We need the body of a robot's left hand, 100 a year. It carries 7.5 kg, centred 100 below the wrist flange.

Datum: flange centre; x to the hand's back, y to the little finger, z up; mm.

- **Wrist stub:** 19 diameter, reaching z = −16, with four radial M3 threads at z = −7, on the diagonals.
- **Finger units:** knuckles at y = −33, −11, 11, 33 and z = −150, −152, −150, −138. Each unit fills x = −13 to 8, from 12 to 58 above its knuckle, 12 wide, with 18 wide ears over the top 7. Its two 1 mm leads leave the top end at x = 5.5 and run to the control board.
- **Thumb servo:** x = −15 to −3, y = −40 to −16, z = −89 to −70.
- **Thumb pivot:** a 4 mm upright pin at x = −9, y = −34, held above z = −42.7. The thumb turns below.
- **Back cover:** meets the palm at x = 8.
- **Control board:** 4 × 30 × 34, under the cover.
- **Cable socket:** M8, thumb side, z = −20.
- **Grip:** a rubber pad on the palm face.

Four finger units, a servo and a board all drop in from the back, so this is a block full of deep pockets. Printing in PA12 powder makes them in one piece without tools, which suits 100 a year. The outside is sanded and painted.

The load puts 74 N × 0.1 m = 7.4 N m on the wrist stub. A 40 mm collar, 30 mm long, surrounds the stub with 10 mm of wall, and four M3 screws pass through it.

Pockets have 0.15 mm of play on each side. The units lie flush with the split at x = 8, so the cover can hold them down. It is fixed by three 2.2 mm tapping screws, in 1.7 mm pilot holes. The hole beside the little finger is at y = 19.5, z = −124, which leaves 1.5 mm of nylon on each side. At y = 22 it would lie on the corner of that finger's room: a quarter of its wall would be missing, and the screw could break out. The cover's designer is asked to put the mating hole at y = 19.5 too.

The leads of the index and middle fingers would be shut in by plain pockets. Above the index finger's pocket, 2.4 mm of nylon parts it from the thumb servo's pocket; above the middle finger's, 1.5 mm parts it from the lead channel. So each wall has a notch from x = 4 to the split: the index finger's from y = −35 to −22, as its leads leave at mid-width, y = −33, and slant across the back of the thumb servo towards the board; the middle finger's from y = −13 to −9.

The pad's recess has its floor at x = −15, which leaves 2 mm of nylon under the finger units. Under the thumb servo it would leave none: that pocket would break into the recess over some 22 × 11 mm, and a hard grip would press on a servo that only glue holds. So the recess is cut back there, and stays below z = −91 wherever y is under −14. That leaves over 4 mm of nylon under the middle of the servo, and about 1 mm at its outer edge. The pad's designer is asked to cut the pad back to match. A 10 mm lug above the thumb holds its pivot pin, so the servo's shaft isn't bent.

The part in FreeCAD (millimetres):

```python
"""Left palm."""

import math
import FreeCAD as App
import Part
from FreeCAD import Vector

PALM_ROWS = ((28, -15, 15, -24, 24, 2.5), (38, -20, 22, -38, 38, 3), (60, -21, 27, -46, 45, 3.6), (100, -20, 28, -48, 47, 4.5), (135, -18, 25, -48, 47, 5.5), (162, -16, 20, -47, 46, 6))
ORIGIN = Vector(0, 0, 0)
Y = Vector(0, 1, 0)
Z = Vector(0, 0, 1)


def block(x, y, z, at=ORIGIN):
    """A box between two values of each coordinate."""
    return Part.makeBox(x[1] - x[0], y[1] - y[0], z[1] - z[0], at + Vector(x[0], y[0], z[0]))


def outline(points, x):
    """A face across x through (y, z) corners; a third number rounds that corner."""
    arcs = []
    for before, (y, z, r), after in zip([points[-1], *points], points, [*points[1:], points[0]]):
        here = Vector(x, y, z)
        a = (Vector(x, before[0], before[1]) - here).normalize()
        b = (Vector(x, after[0], after[1]) - here).normalize()
        half = a.getAngle(b) / 2
        middle = (a + b).normalize()
        reach = r / math.tan(half)
        arcs.append((here + a * reach, here + middle * (r / math.sin(half) - r), here + b * reach))
    edges = []
    for arc, following in zip(arcs, arcs[1:] + arcs[:1]):
        edges += [Part.Arc(*arc).toShape(), Part.makeLine(arc[2], following[0])]
    return Part.Face(Part.Wire(edges))


def turned(points):
    """A profile of (diameter, z) corners revolved about z."""
    corners = [Vector(d / 2, 0, z) for d, z in points]
    return Part.Face(Part.makePolygon([*corners, corners[0]])).revolve(ORIGIN, Z, 360)


def ease(t, a, b, slope=0):
    """From a, leaving with that slope, to b, arriving level."""
    t = min(max(t, 0), 1)
    return (1 + 2 * t) * (1 - t) ** 2 * a + t * (1 - t) ** 2 * slope + t * t * (3 - 2 * t) * b


def spline(points, first, last):
    """A cubic spline through points at parameters 0, 1, 2..., with these velocities at its ends."""
    n = len(points) - 1
    speeds = [first, *(Vector(0, 0, 0) for _ in range(n - 1)), last]
    for _ in range(40):  # settles the velocities that make the curvature continuous
        for k in range(1, n):
            speeds[k] = ((points[k + 1] - points[k - 1]) * 3 - speeds[k - 1] - speeds[k + 1]) * 0.25
    inner = [points[k] * 2 - points[k + 1] + (speeds[k] * 2 + speeds[k + 1]) * (1 / 3) for k in range(1, n)]
    poles = [points[0], points[0] + first * (1 / 3), *inner, points[n] - last * (1 / 3), points[n]]
    curve = Part.BSplineCurve()
    curve.buildFromPolesMultsKnots(poles, [4] + [1] * (n - 1) + [4], [float(k) for k in range(n + 1)], False, 3)
    return curve.toShape()


def oval(z, x0, x1, y0, y1, power):
    """A full oval at height z, widest at y = 0. Fullness 2 is an ellipse, 6 nearly square."""
    x, half, edges = (x0 + x1) / 2, (x1 - x0) / 2, []
    for reach in (y0, y1):
        turns = [k * math.pi / 400 for k in range(401)]
        fine = [Vector(x + half * math.copysign(abs(math.cos(t)) ** (2 / power), math.cos(t)), reach * (abs(math.sin(t)) ** (2 / power) if 0 < k < 400 else 0), z) for k, t in enumerate(turns)]
        run = [0]
        for a, b in zip(fine, fine[1:]):
            run.append(run[-1] + (b - a).Length)
        points = [fine[0]]
        for k in range(1, 12):
            s = run[-1] * k / 12
            i = sum(r <= s for r in run) - 1
            points.append(fine[i] + (fine[i + 1] - fine[i]) * ((s - run[i]) / (run[i + 1] - run[i])))
        points.append(fine[-1])
        if reach > 0:
            points.reverse()  # the rear half leads back to the start
        way = Vector(0, math.copysign(run[-1] / 12, reach), 0)
        edges.append(spline(points, way, way * -1))
    return Part.Wire(edges)


def even(rows, count):
    """Rows at even steps, on curves that pass through the given ones and never overshoot them."""
    steps = [math.hypot(b[0] - a[0], max(abs(v - u) for u, v in zip(a[1:], b[1:]))) for a, b in zip(rows, rows[1:])]
    rates = [[(v - u) / h for u, v in zip(a, b)] for a, b, h in zip(rows, rows[1:], steps)]
    slopes = [rates[0], *([2 * p * q / (p + q) if p * q > 0 else 0 for p, q in zip(a, b)] for a, b in zip(rates, rates[1:])), rates[-1]]
    out = []
    for i in range(count):
        s, k = i * sum(steps) / (count - 1), 0
        while k < len(steps) - 1 and s > steps[k]:
            s, k = s - steps[k], k + 1
        t, h = s / steps[k], steps[k]
        out.append([ease(t, a, b, h * p) + t * t * (t - 1) * h * q for a, b, p, q in zip(rows[k], rows[k + 1], slopes[k], slopes[k + 1])])
    return out


def palm_body():
    """The left palm."""
    return Part.makeLoft([oval(-z, x0, x1, y0, y1, n) for z, x0, x1, y0, y1, n in even(PALM_ROWS, 14)], True, False, False, 8)


PRINT_FIT = 0.3
SUNK_HEAD = 2.24  # ISO 10642, times the thread


def both(v):
    return -v, v


STUB_D = 19
COLLAR_D = 40
COLLAR_L = 30
COLLAR_SCREW_D, COLLAR_SCREW_CLEARANCE = 3, 3.4
COLLAR_SCREW_GRIP = (COLLAR_D - STUB_D) / 2 - 0.5
FINGERS = {"index": (-33, 150), "middle": (-11, 152), "ring": (11, 150), "little": (33, 138)}  # y, and depth of the knuckle
KNUCKLE_X = -7
TONGUE_W = 8
LEVER = 9
SERVO_W = 12
SERVO_L = 40
SERVO_FOOT = 18
PIN_L = 18
SERVO_END = SERVO_FOOT + SERVO_L
SERVO_SWAY = 2.5
PALM_SPLIT, PAD_X = KNUCKLE_X + LEVER + SERVO_W / 2, -15
BACK_SCREW_D, BACK_SCREW_L, BACK_SCREW_GRIP = 2.2, 13, 6
BACK_SCREWS = ((-22, 124), (19.5, 124), (33, 56))  # the second keeps clear of the little finger's room
THUMB_AT = Vector(-9, -34, -69)
SWING_CASE = ((-6, 6), (-6, 18), (-20, -1))  # about the thumb's swing axis
HAND_PLUG_AT = Vector(0, 1 - COLLAR_D / 2, -20)
HAND_BOARD = ((PALM_SPLIT - 4, PALM_SPLIT), (-12, 18), (-76, -42))
THUMB_TOP, THUMB_LUG = 26, (10, 6.7)  # the thumb base's height; the palm's lug over it
SWING_PIN_D = 4
LUG_AT = THUMB_AT + Vector(0, 0, THUMB_TOP + 0.3)


def roomy(box, play=PRINT_FIT / 2):
    return [(a - play, b + play) for a, b in box]


def pad_zone():
    face = outline([(-14, -46, 8), (42, -42, 8), (42, -122, 10), (-38, -134, 10), (-38, -91, 4), (-14, -91, 2)], -40)  # clear of the thumb servo
    return face.extrude(Vector(PAD_X + 40, 0, 0))


def finger_rooms():
    rooms = []
    for y, depth in FINGERS.values():
        width = (y - 11.01, y + 11.01) if abs(y) < 20 else sorted((y - math.copysign(11, y), y + math.copysign(30, y)))
        rooms.append(block((-40, PALM_SPLIT + 2), width, (-200, 14 - depth)))
    return rooms


def finger_frame(play, top, at):
    """A knuckle's neck, spine and ears, which lie in the palm."""
    return [
        block((-6, top), both(TONGUE_W / 2 + play), (12, SERVO_FOOT + 1), at),
        block((-6, top), both(SERVO_W / 2 + play), (SERVO_FOOT - 0.3, SERVO_END + play), at),
        block((-3, top), both(PIN_L / 2 + play), (SERVO_END - 7 - play, SERVO_END + play), at),
    ]


def collar_holes():
    """Clearance holes with their countersinks, and counterbores 2 high."""
    d, wide, sink = COLLAR_SCREW_CLEARANCE, SUNK_HEAD * COLLAR_SCREW_D + 0.1, 2
    mouth, floor = round(wide + 0.05, 1), -COLLAR_SCREW_GRIP - 1
    hole = turned([(0, sink), (mouth, sink), (mouth, (mouth - wide) / 2 + 0.05), (d, 0.05 - (wide - d) / 2), (d, floor), (0, floor)])
    hole = hole.rotated(ORIGIN, Y, 90).translated(Vector(COLLAR_D / 2 - 0.5, 0, -7))
    return [hole.rotated(ORIGIN, Z, a) for a in (45, 135, 225, 315)]


palm = palm_body()
palm = palm.cut(block((PALM_SPLIT, 50), both(60), (-200, -34)))
palm = palm.fuse(Part.makeCylinder(COLLAR_D / 2, COLLAR_L, Vector(0, 0, -COLLAR_L))).removeSplitter()

bore = STUB_D + PRINT_FIT
cuts = [
    turned([(0, 0), (bore + 1, 0), (bore, -0.5), (bore, -COLLAR_L), (0, -COLLAR_L)]),
    pad_zone(),
    *finger_rooms(),
    block((-40, PALM_SPLIT), (-70, -21), (THUMB_AT.z - 1, -40)),  # the thumb's room
]
for tool in cuts:
    palm = palm.cut(tool)

palm = palm.fuse(Part.makeCylinder(THUMB_LUG[0] / 2, THUMB_LUG[1], LUG_AT)).removeSplitter()

x, y, z = roomy(SWING_CASE)
cuts = [
    Part.makeCylinder((SWING_PIN_D + 0.2) / 2, THUMB_LUG[1] + 12, LUG_AT),
    block((x[0], 20), y, (z[0], 0), THUMB_AT),
    block(*roomy(HAND_BOARD)),
    block((-4, PALM_SPLIT), (-4, 4), (-44, -28)),
    block((PALM_SPLIT - 4, PALM_SPLIT), (-17, 39), (-92, -75)),  # the servos' leads
    block((PALM_SPLIT - 4, PALM_SPLIT), (-35, -22), (-92, -89)),  # the index finger's way out, across the thumb servo's back
    block((PALM_SPLIT - 4, PALM_SPLIT), (-13, -9), (-94, -91)),  # the middle finger's way out
]
for y, depth in FINGERS.values():
    at = Vector(KNUCKLE_X, y, -depth)
    cuts += finger_frame(PRINT_FIT / 2, 20, at)
    cuts.append(block((LEVER - SERVO_W / 2 - SERVO_SWAY, 20), both(SERVO_W / 2 + PRINT_FIT / 2), (SERVO_FOOT - 0.5, SERVO_END + 0.5), at))
cuts += collar_holes()
for y, z in BACK_SCREWS:
    cuts.append(Part.makeCylinder(round(0.79 * BACK_SCREW_D, 1) / 2, BACK_SCREW_L - BACK_SCREW_GRIP + 1.5, Vector(PALM_SPLIT, y, -z), Vector(-1, 0, 0)))
cuts.append(Part.makeCylinder(12 / 2, 3, HAND_PLUG_AT, Vector(0, -1, 0)))
cuts.append(Part.makeCylinder(8 / 2, 12, HAND_PLUG_AT, Y))
for tool in cuts:
    palm = palm.cut(tool)

result = palm.removeSplitter()
Part.show(result)
```
